A hand-held wooden claw has a stem that slides through a base of three parallel plates. This part is the plate nearest the jaws. It holds the lower ends of the guide ribs. Radii are from the claw's centre line.

- Six ribs, 3 mm thick, at 30, 90, 150, 210, 270 and 330 degrees. Their notches grip a 3 mm plate from radius 30 to 34 mm.
- Six post tenons, 4.5 mm (tangential) by 3 mm, centred at radius 33.3 mm, at 0, 60, 120 degrees and so on.
- The sliding hub reaches radius 25.2 mm and can shift 0.5 mm sideways.
- Three links, 3 mm thick, at 0, 120 and 240 degrees, swing out to radius 28 mm at this plate. Their pivots have 0.3 mm of play.
- Jaw brackets begin at radius 40 mm at those same three angles.
- Load: 30 N outward from any one rib.
- Hand assembly without glue; 1,500 a year.

The ribs and posts cross this plate and the load lies in its plane, so it is a flat piece laser-cut from 3 mm plywood, the thickness that the ribs grip.

The bore has a radius of 28.5 mm, which clears the hub by 3.3 mm. Six slots run on to radius 30 mm, where the ribs' notches bottom. The links need more room than the bore gives: 0.5 mm would vanish with the hub's shift and the pivots' play. Three notches, 6 mm wide, therefore reach radius 30.5 mm. They leave only 1.3 mm of wood before the post slots, which is the plate's thinnest place.

The outline is a hexagon 76 mm across flats. Its flats face the brackets with 2 mm to spare, and its corners put wood behind the ribs, where the 30 N arrives. Twelve windows open the plate beside the posts, leaving about 10 mm of solid wood around each rib. The post slots are straight and 0.1 mm tight, so that the tenons go in by hand.

The model, in CadQuery:

```python
"""Hex ring."""

import math

import cadquery as cq

SHEET = 3
SNUG = 0.1  # each post slot is this much shorter than its tenon is wide
POSTS = (0, 60, 120, 180, 240, 300)
RIBS = (30, 90, 150, 210, 270, 330)
BORE_R = 28.5
RING_FLATS = 76
RING_NOTCH_R, RING_NOTCH_W = 30.5, 6  # each link swings into a notch of the ring as the claw shuts
POST_R = 33.3
POST_TENON = 4.5
RIB_SEAT_R = 30
RING_WINDOW = ((31.5, 4.7), (35.3, 4.7), (35.3, 14.5), (29.3, 11.3))


# The hexagon with its bore, a corner at each rib and a flat at each post
corner_r = RING_FLATS / 2 / math.cos(math.radians(30))
corners = [
    (corner_r * math.cos(math.radians(angle)), corner_r * math.sin(math.radians(angle)))
    for angle in RIBS
]
ring = (
    cq.Workplane("XY")
    .polyline(corners)
    .close()
    .moveTo(0, 0)
    .circle(BORE_R)
    .extrude(SHEET)
)

# Six rib seats and three link notches, open to the bore, and the posts' mortises
ring = (
    ring
    .polarArray(BORE_R, 30, 360, len(RIBS))
    .rect(2 * (RIB_SEAT_R - BORE_R), SHEET)
    .cutBlind(SHEET)
    .polarArray(BORE_R, 0, 360, 3)
    .rect(2 * (RING_NOTCH_R - BORE_R), RING_NOTCH_W)
    .cutBlind(SHEET)
    .polarArray(POST_R, 0, 360, len(POSTS))
    .rect(SHEET, POST_TENON - SNUG)
    .cutBlind(SHEET)
)

# A window on both sides of each post
window = cq.Workplane("XY").polyline(RING_WINDOW).close().extrude(SHEET)
windows = window.mirror("XZ", union=True)
for angle in POSTS:
    ring = ring.cut(windows.rotate((0, 0, 0), (0, 0, 1), angle))

result = ring
```
